At each turning seam of a robot's wrist a thin plastic ring, 0.7 mm thick, rubs on the end face of the housing and keeps out dust and splashes. Something has to press it there, evenly and lightly, and also seal behind it. That is this part.

It lies round a flange of 66.95 mm diameter and turns with it. On one side is the flat edge of the next link, about 77.5 mm across with its rubber cover stretched on; on the other is the plastic ring, 67.1 mm inside and 75.6 mm outside. The space between them is 1.0 mm, give or take the build-up of several parts. The seam turns at up to 180° a second, a full turn each way, at 0 to 50 °C. We need 12,000 a year.

The job is a soft spring that is also watertight. A metal wave spring would press at a few points and let water through. Closed-cell foam does both, and a steel-rule die cuts it from sheet.

I take 1.5 mm sheet. In the 1.0 mm space it is squeezed by a third, so a tenth or two of build-up changes the pressure but never opens the seal. Solid rubber in so small a space would press far harder for the same error and brake the joint.

The ring is 67 mm inside, so it slips over the 66.95 mm flange and stays central without glue. Outside it is 75 mm. That backs the plastic ring over almost its whole width and leaves over 1 mm to the outside of the link for the foam to bulge. The foam turns with the flange, so it does not rub itself.

CAD program (FreeCAD, mm):

```python
"""Slide ring seal."""

import FreeCAD as App
import Part
from FreeCAD import Vector

PORT_R = 37.5
CLAMP_SEAL_T = 1.5
WRIST_SPIGOT_R = 33.5

inner = WRIST_SPIGOT_R
outer = PORT_R
z = 0
height = CLAMP_SEAL_T

base = Vector(0, 0, z)
result = Part.makeCylinder(outer, height, base).cut(Part.makeCylinder(inner, height, base))
Part.show(result)
```
